A small mains transformer has coils bulging from both faces of its core. This part closes the face without terminals.

Heights are off the core face, x (coil axis) and y from the coil's centre.

- Contents: bobbin flanges 27.1 (x) x 36.7 mm, 10.5 high; insulation 28.3 x 37.9 mm, 6.5 high.
- Four lugs at x ±13.55 to ±17.6, y ±13.4, 6.4 wide, tops at 1.3.
- Above each lug, a rib's face at x ±16.0, then a barb 2.2 wide: underside at 5.05, tip at x ±16.7, ramp to 9.0.
- The core may stand 0.2 mm proud.
- Slotted, it must also fit the terminal face: identical latches over shelves 33.2 long, a rail 31.4 x 36.4 mm, 12 high, and joints 14.5 high.
- Room: 16.5 mm high.
- No finger may reach the winding; a short must not start a fire.
- Air -30 to 60 °C, damp.
- 200,000 a year.

The cover has to latch onto the bobbin with the core 0.2 mm proud, and suit both coil faces. I chose injection-moulded PA6 V0: it flexes over the barbs, insulates and resists burning.

The shell is 33.6 x 40.6 x 15.3 mm with 0.8 mm walls. It clears the insulation by about 0.5 mm at each end and the terminal joints by 0.2 mm, which sets the depth.

The side walls are cut back 1.1 mm and stand on the lugs. The end walls stop 0.2 mm off the core, so the proud core does not lift it. The widest gap is 1.3 mm, too small for a finger.

The side walls' inner faces start 32.0 mm apart, and 0.6° of draft closes them lightly on the ribs. Each barb catches by about 0.7 mm. The windows, 2.6 x 4.2 mm, leave 0.2 mm beside each barb and 0.25 mm under it for moulding scatter. The grip needs a test.

The part in OpenSCAD (millimetres):

```openscad
// Front cover, open side down. Heights are off its rim (z = 0), which stands 0.2 above the core face.

$fn = 96;

LATCH_PITCH = 26.8;             // of lugs and barbs
LUG_T = 1.1;
BARB_W = 2.2;
BARB_FROM = 4.6;
BARB_TO = 8.8;
COVER_W = 33.6;
COVER_H = 40.6;
COVER_D = 15.3;
COVER_R = 1.1;
COVER_DRAFT = 0.6;
COVER_WALL = 0.8;
RELIEF_L = 38.2;                // where the side walls are cut back for the lugs
RELIEF_SLOPE = 80;
LATCH_PLAY = 0.2;               // beside each barb
CORNER_R = 0.2;
eps = 0.01;

module latch_windows() {
    for (x = [-COVER_W / 2, COVER_W / 2], y = [-LATCH_PITCH / 2, LATCH_PITCH / 2])
        translate([x, y, (BARB_FROM + BARB_TO) / 2])
            rotate([90, 0, 90])
                linear_extrude(4 * COVER_WALL, center = true)
                    offset(r = CORNER_R)
                        square([BARB_W + 2 * LATCH_PLAY - 2 * CORNER_R,
                                BARB_TO - BARB_FROM - 2 * CORNER_R], center = true);
}

// The flanks run on below the rim, so that only the upper corners are rounded in the wall.
module lug_relief() {
    run = LUG_T / tan(RELIEF_SLOPE);
    rotate([90, 0, 90])
        linear_extrude(2 * COVER_W, center = true)
            offset(r = CORNER_R) offset(delta = -CORNER_R)
                polygon([
                    [-RELIEF_L / 2 - run, -LUG_T],
                    [RELIEF_L / 2 + run, -LUG_T],
                    [RELIEF_L / 2 - run, LUG_T],
                    [-RELIEF_L / 2 + run, LUG_T]
                ]);
}

// Places children on the axes of the four drafted corner fillets, at height z.
module at_corners(z) {
    inset = z * tan(COVER_DRAFT) + COVER_R / cos(COVER_DRAFT);
    for (x = [-1, 1], y = [-1, 1])
        translate([x * (COVER_W / 2 - inset), y * (COVER_H / 2 - inset), z])
            children();
}

// Drafted block with corner radius r, from height "from" up.
module drafted_block(r, from = 0) {
    hull() {
        at_corners(from) cylinder(r = r, h = eps);
        at_corners(COVER_D - COVER_R) sphere(r = r);
    }
}

difference() {
    drafted_block(COVER_R);
    drafted_block(COVER_R - COVER_WALL, from = -2 * eps);
    lug_relief();
    latch_windows();
}
```
